Job: close the two sides and the back of an outdoor electrical cabinet against rain and dust. Three a year.

Datum: the cabinet's front left foot. Four 40 mm square posts, 700 mm high, their edges rounded to 4 mm, stand in the corners of a rectangle 640 wide and 500 deep. Each has M5 nuts in its side slot at heights 40, 350 and 660, on lines 20 and 480 from the front. Foam gaskets on deck and roof squeeze to 3.5 mm. The roof has a rim behind, 509 mm from the front, and reaches 10 mm past the posts at each side.

Left side:
- a 50 mm cable gland at depth 150, height 190
- two switches at depths 130 and 230, height 600, each with M5 screws 90 apart and leads from behind

Right side: an M6 earth stud at depth 100, height 380.

Back: a 120 mm outlet filter, centred at height 560, with M4 screws on a 105 mm square.

Three separate walls would give two more corners to seal, so one sheet wraps round all four posts. It is 5052-H32 aluminium, 2 mm thick, which folds at a 2 mm inside radius without cracking and does not rust at the cut holes. Laser cutting makes every opening in the flat, and two folds finish the shape.

Outside it measures 644 × 502 mm, so it stays inside the roof's outline. The height is 693 mm: 700 less a squeezed gasket at each end. Twelve 5.5 mm holes meet the posts' nuts.

The gland has a 50.4 mm hole, and each switch a 40 mm hole for its leads between two screw holes. The filter blows through a 110 mm opening. Its four screws go into M4 rivet nuts, because 2 mm of aluminium holds too little thread.

CAD program (CadQuery, mm):

```python
"""Cabinet shell. The origin is in the middle of the cabinet's front, 350 above the posts' feet; x runs to the right, y up, and z out to the front, so depths are negative."""

import cadquery as cq

BOTH = (1, -1)
CLEAR = {3: 3.4, 4: 4.5, 5: 5.5, 6: 6.6, 8: 9, 10: 11, 12: 13.5}
RIVET_NUT = {4: (6, 10, 5), 5: (7, 12, 6), 6: (9, 15, 7), 8: (11, 17, 7)}  # long-grip flush rivet nuts as set: diameter, length, and where their thread begins
SEAL_GAP = 3.5


def grid(across, along):
    return [(a, b) for a in across for b in along]


CAB_W = 640
CAB_D = 500
CAB_H = 700
CAB_POST = 40
POST_Y = (CAB_POST / 2, CAB_D - CAB_POST / 2)
POST_LEVELS = (40, 350, 660)
WALL_H = CAB_H - 2 * SEAL_GAP
WALL_HOLE = (150, 190)
ENTRY_D = 50
WALL_EARTH = (100, 380)
SKIN_T = 2
BEND_R = 2
ISOLATORS = {"Isolator": (130, 600), "Battery switch": (230, 600)}
ISOLATOR_PITCH = 90
FAN = 120
FAN_PITCH = 105
OUTLET_Z = 560


def side_spots(spots):
    """Places on a side wall, in y and z, from depths behind the front and heights above the posts' feet."""
    return [(z - CAB_H / 2, -y) for y, z in spots]


# The folded sheet, open at the front, top and bottom
inside = (
    cq.Workplane("XY")
    .box(CAB_W, WALL_H, CAB_D, centered=(True, True, False))
    .translate((0, 0, -CAB_D))
    .edges("|Y and <Z")
    .fillet(BEND_R)
)
shell = (
    cq.Workplane("XY")
    .box(CAB_W + 2 * SKIN_T, WALL_H, CAB_D + SKIN_T, centered=(True, True, False))
    .translate((0, 0, -CAB_D - SKIN_T))
    .edges("|Y and <Z")
    .fillet(BEND_R + SKIN_T)
    .cut(inside)
)

left = cq.Workplane("YZ", origin=(-CAB_W / 2 - SKIN_T, 0, 0))
right = cq.Workplane("YZ", origin=(CAB_W / 2, 0, 0))
back = cq.Workplane("XY", origin=(0, OUTLET_Z - CAB_H / 2, -CAB_D - SKIN_T))

# Post screws, in both side walls
for wall in (left, right):
    shell = shell.cut(
        wall.pushPoints(side_spots(grid(POST_Y, POST_LEVELS)))
        .circle(CLEAR[5] / 2)
        .extrude(SKIN_T)
    )

# Cable entry
shell = shell.cut(
    left.pushPoints(side_spots([WALL_HOLE])).circle((ENTRY_D + 0.4) / 2).extrude(SKIN_T)
)

# Isolators and their screws
isolator_screws = [(y, z + s * ISOLATOR_PITCH / 2) for y, z in ISOLATORS.values() for s in BOTH]
shell = shell.cut(
    left.pushPoints(side_spots(isolator_screws)).circle(CLEAR[5] / 2).extrude(SKIN_T)
)
shell = shell.cut(
    left.pushPoints(side_spots(ISOLATORS.values())).circle(40 / 2).extrude(SKIN_T)
)

# Earth stud
shell = shell.cut(
    right.pushPoints(side_spots([WALL_EARTH])).circle(CLEAR[6] / 2).extrude(SKIN_T)
)

# Fan outlet and its rivet nuts
shell = shell.cut(
    back.rarray(FAN_PITCH, FAN_PITCH, 2, 2).circle(RIVET_NUT[4][0] / 2).extrude(SKIN_T)
)
shell = shell.cut(back.circle((FAN - 10) / 2).extrude(SKIN_T))

result = shell
```
